- Carries the servo that turns a butterfly gate inside a soil tube.
- Tube: PVC, 114.3 outside, 3.2 wall. Datum: the outer face of its outlet rim for x, its axis for the rest. The gate's shaft leaves sideways at x 62.
- Servo: comes with a 3 mm plate whose inner face must lie 68 from the tube's axis. The plate covers x 43 to 102, ±24 across. Its screw holes are at x 49 and 96, ±19, and it must come off with the servo.
- Two screw heads, 4.5 across and 2.5 high, stand out of the plate's inner face at x 92, ±10.
- A coupling 29 across turns between plate and tube, on the gate's shaft.
- Free length along the tube: x 20 to 174.
- Torque: 1.5 N m, 5 at stall. Vibration and dust.
- 2 a year.

The piece turns a round tube into a flat seat for a servo. That mix of saddle and pad suits powder printing, in PA12.

The pad fills the space from the tube to the plate's face at 68 mm. A 31 mm bore through it leaves 1 mm round the coupling. Two 5.5 mm pockets, 3 deep, clear the servo's screw heads. Four 2.7 mm pilot holes, 11 deep, take thread-forming screws, so plate and servo come off together while the mount stays.

Beyond the pad, 5 mm thick wings follow the tube from x 23 to 122. Four blind rivets hold them, two at x 32 and two at x 113, 16° above and below the side. They lie 43.5 mm from their common centre, so a stalled servo loads each with 5/(4 × 0.0435) = 29 N. Flat seats in the wings bring plastic and pipe to the rivets' 7.7 mm grip.

CAD program (FreeCAD, mm):

```python
"""Gate mount."""

import math
import FreeCAD as App
import Part
from FreeCAD import Vector

X = Vector(1, 0, 0)
Y = Vector(0, 1, 0)
SIDES = (-1, 1)
PILOT = {3.5: 2.7}  # pilot holes of thread-forming screws
TUBE_D, TUBE_WALL, TUBE_ENDS = 114.3, 3.2, (4, 726)  # 4 inch pipe
TUBE_R = TUBE_D / 2
GATE_AT = 62
GATE_SERVO_Y = 71
GATE_PLATE_T = 3
RIVET_HOLE = 4.1
RIVET_GRIP = 7.7
SMALL_SERVO_HOLES = [(-30, y) for y in (-10, 10)]


def block(x0, x1, y0, y1, z0, z1):
    return Part.makeBox(x1 - x0, y1 - y0, z1 - z0, Vector(x0, y0, z0))


def bore(points, way, d, depth):
    """Cylinders for holes from points on a face that looks along way."""
    return [Part.makeCylinder(d / 2, depth, p - way * depth, way) for p in points]


def round_tube(angle):
    """The way out of the tube, so many degrees from its top toward the right side."""
    return Vector(0, -math.sin(math.radians(angle)), math.cos(math.radians(angle)))


GATE_MOUNT_RIVETS = [(x, a) for x in (GATE_AT - 30, GATE_AT + 51) for a in (74, 106)]
RIVET_SEAT_R = TUBE_R - TUBE_WALL + RIVET_GRIP


def rivet_holes(spots):
    holes = []
    for x, angle in spots:
        way = round_tube(angle)
        holes += bore([X * x + way * (RIVET_SEAT_R + 4)], way, 10, 4)
        holes += bore([X * x + way * RIVET_SEAT_R], way, RIVET_HOLE + 0.2, RIVET_GRIP)
    return holes


def tube_body(radius, start, end):
    return Part.makeCylinder(radius, end - start, Vector(start, 0, 0), X)


GATE_PLATE_X, GATE_PLATE_HALF = (-40, 19), 24
GATE_PLATE_SCREWS = [(x, side * 19) for x in (-34, 13) for side in SIDES]

face, start, end = GATE_PLATE_T - GATE_SERVO_Y, GATE_MOUNT_RIVETS[0][0] - 9, GATE_MOUNT_RIVETS[-1][0] + 9
mount = tube_body(RIVET_SEAT_R + 0.5, start, end)
mount = mount.common(block(start, end, face, -45, -GATE_PLATE_HALF - 2, GATE_PLATE_HALF + 2))
mount = mount.fuse(
    block(GATE_AT - GATE_PLATE_X[1], GATE_AT - GATE_PLATE_X[0], face, -45, -GATE_PLATE_HALF, GATE_PLATE_HALF)
).removeSplitter()
mount = mount.cut(tube_body(TUBE_R, *TUBE_ENDS))

holes = bore([Vector(GATE_AT, face, 0)], -Y, 31, 25)
holes += rivet_holes(GATE_MOUNT_RIVETS)
holes += bore([Vector(GATE_AT - x, face, z) for x, z in SMALL_SERVO_HOLES], -Y, 5.5, 3)  # room for screw heads
holes += bore([Vector(GATE_AT - x, face, z) for x, z in GATE_PLATE_SCREWS], -Y, PILOT[3.5], 11)
for hole in holes:
    mount = mount.cut(hole)

result = mount.removeSplitter()
Part.show(result)
```
